- Holds three servo motors in a row behind a robot's forearm, in line with the shafts they drive.
- Datum: axis of the middle motor, on the forearm's rear face; x along the row.
- Motors: at x = −160, 0 and 160 mm. Spigot 110 mm, flange 142 mm square, four M8 screws on a 130 mm circle at 45°. Each weighs 11 kg, is 205 mm long and gives about 25 N m at peak.
- Forearm: eight M8 threads at x = ±140 and ±180, y = ±71 mm; 8 mm pins at x = 80, y = ±71 mm.
- Two belts run behind the plate. A tension meter must reach them at x = ±80, y = 37.5 mm.
- A cable branch needs a tie point near x = −80 mm on the edge at negative y.
- Splashes and dust; 1,500 a year.

Alignment decides this plate: three motors must meet shafts in another piece. All three 110 mm spigot bores are therefore milled, and the two pin holes reamed, in one setting of the flat blank, and two 8 mm pins fix the plate's place on the forearm.

It is 6061-T6, because it rides on the arm, and 20 mm thick. That gives the motors' M8 threads 2.5 diameters of length in aluminium. The blank, 464 × 166 mm with 24 mm corners, is cut by laser with undersize holes, so the mill removes only the last 2 mm at each bore's wall. Between bores 50 mm of metal remains.

The eight plate screws lie partly under the motors' flanges. Their heads sink into 10 mm deep counterbores and clamp on the other 10 mm.

Two M16x1.5 holes fit in the 18 mm gaps between motors and admit the tension meter; plugs close them. An M6 thread in the edge takes the cable tie mount.

The model, in CadQuery:

```python
"""Motor plate."""

import math
import cadquery as cq

LEAD = 0.8  # lead-in of seats
PITCH = {6: 1}
CLEAR = {8: 9}


def spigot_seat(d):
    """The middle of H7."""
    return round(d + 0.0015 * math.sqrt(d), 2)


MOTOR_SPIGOT, MOTOR_CIRCLE, MOTOR_SCREW = 110, 130, 8
MOTOR_PITCH = 160
PLATE_SCREWS = [(x, s * 71) for s in (-1, 1) for x in (-180, -140, 140, 180)]
PLATE_DOWELS = [(80, s * 71) for s in (-1, 1)]  # a round and a diamond pin
PULLEY_D = 75
PLATE_THICK = 20
PLATE_MOTORS = [(s * MOTOR_PITCH, 0) for s in (-1, 0, 1)]
PLATE_SIZE, PLATE_CORNER, PLATE_GRIP = (464, 166), 24, 10

seat = spigot_seat(MOTOR_SPIGOT)
reach = MOTOR_CIRCLE / 2 * math.cos(math.radians(45))
motor_screws = [(x + i * reach, y + j * reach) for x, y in PLATE_MOTORS for i in (-1, 1) for j in (-1, 1)]
belt_plugs = [(s * MOTOR_PITCH / 2, PULLEY_D / 2) for s in (-1, 1)]  # for a tension meter

plate = (
    cq.Workplane("XY")
    .box(*PLATE_SIZE, PLATE_THICK, centered=(True, True, False))
    .edges("|Z")
    .fillet(PLATE_CORNER)
    .faces(">Z")
    .workplane(origin=(0, 0, PLATE_THICK))
    # motor spigots
    .pushPoints(PLATE_MOTORS)
    .cskHole(seat, seat + 2 * LEAD, 90)
    # motor screws
    .faces(">Z")
    .workplane(origin=(0, 0, PLATE_THICK))
    .pushPoints(motor_screws)
    .hole(MOTOR_SCREW)
    # belt plugs M16x1.5
    .faces(">Z")
    .workplane(origin=(0, 0, PLATE_THICK))
    .pushPoints(belt_plugs)
    .hole(16)
    # dowels
    .faces(">Z")
    .workplane(origin=(0, 0, PLATE_THICK))
    .pushPoints(PLATE_DOWELS)
    .hole(8.03)
    # plate screws
    .faces(">Z")
    .workplane(origin=(0, 0, PLATE_THICK))
    .pushPoints(PLATE_SCREWS)
    .cboreHole(CLEAR[8], 15, PLATE_THICK - PLATE_GRIP)
)

# tie mount: M6 thread, 12 deep, with its core hole running on
tie_face = cq.Workplane("XZ", origin=(-MOTOR_PITCH / 2, -PLATE_SIZE[1] / 2, PLATE_THICK / 2))
thread = tie_face.circle(6 / 2).extrude(-12)
core = tie_face.circle((6 - PITCH[6]) / 2).extrude(-(12 + 3 * PITCH[6]))

result = plate.cut(thread.union(core))
```
